600 a year are needed of a removable hinge pin for a thumb prosthesis. It stands out from one link, and a bushed barrel turns on it.

Datum: the link's face, z = 0, with the barrel below it.
- Link: ground bore 3.8 mm, 1.4 mm deep, then M3 × 0.35 through to 4 mm. Nothing may stand out beyond.
- Barrel: 6.6 mm long with a 0.3 mm flange at each end, bore 3.85 mm. The hinge needs 0.1 mm of end play however hard the pin is tightened.
- Room under the barrel: 3 mm high, flange included, and 5.8 mm across, reached only from below.
- Load: up to 600 N, with 4.5 N m of bending at the link's face, once; 15 % of that daily.
- The barrel swings about 50°, up to twice a second.
- Sweat and washing.

The pin is held at one end only, so bending at the link's face decides it. A 3.79 mm shoulder has a modulus of 5.34 mm³, and 4.5 N m gives nearly 850 MPa. I turn it from 420 stainless and harden it to 44 HRC, which yields at about 1,150 MPa, then grind the shoulder.

The shoulder is 8.7 mm long: 6.6 mm of barrel, 0.6 mm of flanges, 0.1 mm of play, and 1.4 mm that enters the link. It seats on the bore's floor, so tightening cannot squeeze the barrel. The buried length takes the side load, and the thread's pull holds the shoulder down against the bending.

Behind the shoulder comes a rounded relief of 2.5 mm, then M3 × 0.35 that ends flush with the link. The head is 5.3 mm across and 2.3 mm high, inside the room given, with a 2.5 mm hexagon socket 1.1 mm deep.

The part in CadQuery (millimetres):

```python
"""Long pivot screw, drawn the other way up from the brief: the head bears at z = 0, the thread points down, and the link's face is at z = -7.3."""

from math import cos, radians, tan
import cadquery as cq

LUG_T = 3.3
PIN_D, PIN_FIT, PILOT_DEPTH = 3.8, 0.01, 1.4  # the shoulder runs on into a ground bore in the link, and is drawn onto its floor with 1.4 N m
THREAD_D = 3
THREAD_L = 2.6
RELIEF_D, RELIEF_W, RELIEF_R = 2.5, 0.9, 0.2
HEAD_D = 5.3
LONG_HEAD_H = 2.3
SOCKET_AF, SOCKET_DEPTH, SOCKET_DRILLED, DRILL_POINT = 2.5, 1.1, 1.2, 140  # ISO 2936 key of 2.5 mm
FLANGE_T = 0.3
END_PLAY = 0.1
LEAD_IN = 0.3
BREAK = 0.2  # of the screw's head
GAP = FLANGE_T + END_PLAY / 2  # from the barrel to the link, or to the screw head
LONG_SHOULDER_L = 2 * LUG_T + 2 * GAP + PILOT_DEPTH


def half_section(points):
    """Of a round piece, from (radius, z) points."""
    return cq.Workplane("XZ").polyline(points).close()


def hex_key(across_flats, top):
    return cq.Workplane("XY").workplane(offset=top).polygon(6, across_flats / cos(radians(30)))


shoulder = LONG_SHOULDER_L
head = LONG_HEAD_H

pin, neck, thread, drill, floor = (PIN_D - PIN_FIT) / 2, RELIEF_D / 2, THREAD_D / 2, SOCKET_AF / 2, head - SOCKET_DRILLED
screw = (
    half_section([(0, head), (HEAD_D / 2, head), (HEAD_D / 2, 0), (pin, 0), (pin, -shoulder), (neck, -shoulder), (neck, thread - neck - shoulder - RELIEF_W),
                  (thread, -shoulder - RELIEF_W), (thread, -shoulder - THREAD_L), (0, -shoulder - THREAD_L)])
    .revolve(360, (0, 0, 0), (0, 1, 0))
    .edges("%CIRCLE").edges(cq.selectors.RadiusNthSelector(0)).fillet(RELIEF_R)
    .faces(">Z").edges().chamfer(BREAK)
    .faces("<Z").edges().chamfer(LEAD_IN)
)
drilling = half_section([(0, head), (drill, head), (drill, floor), (0, floor - drill / tan(radians(DRILL_POINT / 2)))]).revolve(360, (0, 0, 0), (0, 1, 0))
screw = screw.cut(drilling).cut(hex_key(SOCKET_AF, head).extrude(-SOCKET_DEPTH))

result = screw
```
